- A stepper motor's shaft that drives a separate lead screw at its nose. Datum: the motor's front face, z forwards.
- Two bearings, 8 mm bore and 6 mm wide: z = −31.5 to −25.5 and −8 to −2.
- Rotor, 10 mm bore, z = −24 to −9.5. It is two toothed steel cups with an axial magnet between them, and has 0.08 mm of air to the stator.
- A wheel with a 7.99 mm bore, z = −2 to 5.
- Lead screw: shank 5.01 x 7 mm, its shoulder at z = 5.
- An encoder magnet, 6 x 2.5 mm, on the rear end; its outer face at z = −35.5.
- Loads: 0.1 N m, thrust of 170 N either way, 1,000 rpm.
- 1,000 a year.

The rotor's cups carry opposite poles and both touch the shaft, so a magnetic steel would short them. 303 stainless is practically non-magnetic and turns well.

The shaft is 40 mm long. Both 8.005 mm journals and the 10.01 mm rotor seat are ground in one set-up, because the air gap leaves little for run-out. An 11 mm collar, 1.5 mm long, stands between rotor and front bearing and carries the forward thrust. The step from 10 to 8 mm at the rear bearing carries the other direction.

The lead screw fits a 5 mm bore in the nose, 7.5 mm deep, which leaves a wall of 1.5 mm. A light press with retaining compound holds it: π x 5 x 7 = 110 mm² at about 14 N/mm² is 1.5 kN, about nine times the thrust. So no cross pin has to weaken that wall.

A 6.1 mm pocket, 2 mm deep, centres the magnet and lets it stand out 0.5 mm towards its sensor.

CAD program (FreeCAD, mm):

```python
"""Screw shaft. The motor's shaft, whose nose takes the lead screw. The origin lies in the motor's front face."""

import math
import FreeCAD as App
import Part
from FreeCAD import Vector

LEAD_IN, DRILL_POINT = 0.3, 140
FRONT_CAP_H = 8
STACK_H = 17.5
REAR_CAP_H = 9.5
STACK_Z = -FRONT_CAP_H - STACK_H
REAR_Z = STACK_Z - REAR_CAP_H
ROTOR_H = 14.5
BEARING_BORE = 8
SCREW_Z = 5
SHANK_HOLE = (5, 7.5, 4.8, 8.2)  # reamed: d, depth, core, core_depth
ROTOR_SEAT_D, ROTOR_PRESS, JOURNAL_PRESS, COLLAR_D = 10, 0.01, 0.005, 11  # the journals are ground to k5
MAGNET_POCKET_D = 6.1
MAGNET_POCKET_H = 2
ROTOR_Z = STACK_Z + (STACK_H - ROTOR_H) / 2


def turned(*points):
    """A solid about z from its half section, (radius, z) by (radius, z)."""
    outline = [Vector(r, 0, z) for r, z in points]
    face = Part.Face(Part.makePolygon(outline + outline[:1]))
    return face.revolve(Vector(0, 0, 0), Vector(0, 0, 1), 360)


def blind_hole(hole, mouth):
    """What a tapped or reamed hole takes away below z = 0: chamfer, finished length, drilled length and point."""
    d, depth, core_d, core_depth = hole
    r, core = d / 2, core_d / 2
    point = core / math.tan(math.radians(DRILL_POINT / 2))
    return turned((0, 0), (r + mouth, 0), (r, -mouth), (r, -depth), (core, -depth),
                  (core, -core_depth), (0, -core_depth - point))


journal, seat, collar = (BEARING_BORE + JOURNAL_PRESS) / 2, (ROTOR_SEAT_D + ROTOR_PRESS) / 2, COLLAR_D / 2
shank = blind_hole(SHANK_HOLE, LEAD_IN).translated(Vector(0, 0, SCREW_Z))

shaft = turned(
    (0, REAR_Z), (journal - LEAD_IN, REAR_Z), (journal, REAR_Z + LEAD_IN), (journal, STACK_Z),
    (seat - LEAD_IN, STACK_Z), (seat, STACK_Z + LEAD_IN), (seat, ROTOR_Z + ROTOR_H),
    (collar, ROTOR_Z + ROTOR_H), (collar, -FRONT_CAP_H),
    (journal, -FRONT_CAP_H), (journal, SCREW_Z - LEAD_IN), (journal - LEAD_IN, SCREW_Z), (0, SCREW_Z))
magnet_pocket = Part.makeCylinder(MAGNET_POCKET_D / 2, MAGNET_POCKET_H, Vector(0, 0, REAR_Z))
shaft = shaft.cut(magnet_pocket).cut(shank)

result = shaft
Part.show(result)
```
